The header is the instrument panel across the top of a storage cabinet, and comes off for service. Coordinates are x from the middle and z above the floor, in mm.

- The body is 1250 wide and its roof is at z 1790. The doors below end at z 1350 and need 5 clearance.
- Its face lies flush with the doors, 35.6 in front of the body's flat frame, and it hides the gap to that frame.
- Brackets behind it take M4 screws from above and below, at x ±450, 18 in front of the frame.
- Rocker switches, 12.8 × 19 bodies: (-130, 1445), (-60, 1445).
- The second of these switches 230 V mains, so the panel must be earthed: a separate M4 stud for the earth wire is welded to its inner face at (-260, 1480).
- M22 buzzer: (-60, 1525).
- Flowmeter, two M14 necks: (72, 1450), (72, 1522).
- Gauge, 104 diameter case: (185, 1528).
- Touchscreen, 242 × 144 case: (398, 1534).
- Wiped with isopropanol; seen by visitors.

Visitors see this face, so no fixing should show on it. I make it a shallow pan, 1250 × 435 mm, with flanges 35.6 mm deep that reach back to the frame. They hide the gap, stiffen the long panel and carry the screws in the top and bottom edges.

It is 1.2 mm 304, laser-cut, folded and polished. Relieved corners let all four flanges fold; they are then welded and polished over.

Each opening follows its instrument with a little play: 13 × 19.2 mm for the rockers, 22.3 mm for the buzzer, 105 mm for the gauge and 243 × 145 mm for the screen. The flowmeter's two holes are 14.8 mm because both necks must enter together. The four screw holes are 5 mm for M4, so the panel can shift half a millimetre each way to line up with the doors.

The model, in OpenSCAD:

```openscad
// Header, laid face up: the outer face is on z = 0, and y runs up the panel from its middle, 1572.5 above the floor.

$fn = 96;

T = 1.2;
BEND_R = 1.5;
SEAM = 0.2;
CLEAR_22 = 22.3;  // clearance hole by thread
LOOSE_4 = 5;  // the same, with more play
WIDTH = 1250;
HEIGHT = 1680;
SKIRT_Z = 110;
TOP_Z = SKIRT_Z + HEIGHT;
DOOR_T = 30;
GAP = 5.6;  // between the doors and the body's frame
FACE_Y = -GAP - DOOR_T;
SCREW_Y = -18;
HEADER_H = 435;
HEADER_PITCH = 900;  // screws in its top and bottom flanges
HEADER_Z = TOP_Z - HEADER_H / 2;
MUTE = [-130, 1445];
POWER = [-60, 1445];
BUZZER = [-60, 1525];
METER = [72, 1486];
GAUGE = [185, 1528];
SCREEN = [398, 1534];
SCREEN_W = 256;
SCREEN_H = 158;
SCREEN_LAP = 7;
GAUGE_CASE = 104;
METER_PITCH = 72;
SCREEN_HOLE = [SCREEN_W - 2 * SCREEN_LAP + 1, SCREEN_H - 2 * SCREEN_LAP + 1];
eps = 0.01;

function pair(pitch) = [-pitch / 2, pitch / 2];

// Section under y = 0 with its two top corners rounded.
module section(width, depth, r) {
    hull() {
        for (x = pair(width - 2 * r))
            translate([x, -r]) circle(r);
        translate([-width / 2, -depth]) square([width, depth - r]);
    }
}

// Block under z = 0 with its four top edges rounded.
module block(width, length, depth, r) {
    intersection() {
        rotate([90, 0, 0])
            linear_extrude(height = length + 2, center = true)
                section(width, depth, r);
        rotate([90, 0, 90])
            linear_extrude(height = width + 2, center = true)
                section(length, depth, r);
    }
}

// Outer face on z = 0, four flanges folded down, relieved corners.
module pan(width, length, depth, t) {
    difference() {
        block(width, length, depth, BEND_R + t);
        translate([0, 0, -t])
            block(width - 2 * t, length - 2 * t, depth, BEND_R);
        for (x = pair(width), y = pair(length))
            translate([x, y, 0]) {
                cube(2 * (BEND_R + t), center = true);
                cube([2 * (t + SEAM), 2 * (t + SEAM), 2 * (depth + eps)], center = true);
            }
    }
}

module cutouts() {
    for (p = [MUTE, POWER])
        translate(p) square([13, 19.2], center = true);
    translate(BUZZER) circle(d = CLEAR_22);  // IEC 60947-5-1
    for (y = pair(METER_PITCH))
        translate(METER + [0, y]) circle(7.4);
    translate(GAUGE) circle(d = GAUGE_CASE + 1, $fn = 192);
    translate(SCREEN) square(SCREEN_HOLE, center = true);
}

difference() {
    pan(WIDTH, HEADER_H, -FACE_Y, T);
    translate([0, -HEADER_Z, -T - eps])
        linear_extrude(height = T + 2 * eps)
            cutouts();
    for (x = pair(HEADER_PITCH))
        translate([x, 0, FACE_Y - SCREW_Y])
            rotate([90, 0, 0])
                cylinder(d = LOOSE_4, h = HEADER_H + 2, center = true);
}
```
